- Stops a valve's stem nut from working loose as the stem turns to and fro.
- Datum: the nut's top face, on the stem axis.
- Nut: M24 x 1.5, hexagon 36 mm across flats, 12 mm high.
- Above the nut the stem is a square of 16.9 mm, with its corners turned to 22 mm.
- Springs under the nut press with 3.5 kN at a radius of about 12.5 mm; their friction drags the nut at each stroke.
- Fitters set the spring force by turning the nut, so it must lock in small steps, without special tools.
- Room: a hole 51 mm across surrounds the nut, and the drive above starts 5.1 mm over the datum.
- Outdoors, hot and damp. 5,000 a year.

The nut has to be tied to the stem, and the stem already has a square. So a 1 mm strip of 304 stainless, 24 mm wide, drops over it with a 17.2 mm square hole, and its two ends bend down over opposite flats of the nut. One progressive die pierces, cuts and bends it.

The tabs stand 36.3 mm apart inside, 0.15 mm clear of each flat, and reach 6 mm below the sheet. The inside bend radius equals the sheet's thickness, so the bends ride about 0.5 mm up on the nut's top edges.

The washer also fits turned by 90 degrees. With a hexagon under a square, that gives a locking position every 30 degrees, or 0.125 mm of nut travel.

Dry, with friction of 0.15, the drag is at most 6.6 Nm. The nut's flats are 20.8 mm long, so their corners put about 315 N on each tab.

CAD program (CadQuery, mm):

```python
"""Tab washer."""

import cadquery as cq

SQUARE = 17
STEM_NUT_AF = 36
TAB_HOLE = SQUARE + 0.2
TAB_T, TAB_W, TAB_H, TAB_SPAN = 1, 24, 7, STEM_NUT_AF + 2.3


def channel(span, height, t, width):
    """Sheet bent down at both ends, its top on z = 0."""
    outer = (
        cq.Workplane("XY", origin=(0, 0, -height))
        .box(span, width, height, centered=(True, True, False))
        .edges("|Y and >Z")
        .fillet(2 * t)
    )
    inner = (
        cq.Workplane("XY", origin=(0, 0, -height))
        .box(span - 2 * t, width, height - t, centered=(True, True, False))
        .edges("|Y and >Z")
        .fillet(t)
    )
    return outer.cut(inner)


hole = cq.Workplane("XY").rect(TAB_HOLE, TAB_HOLE).extrude(-TAB_T).edges("|Z").fillet(1)

result = channel(TAB_SPAN, TAB_H, TAB_T, TAB_W).cut(hole)
```
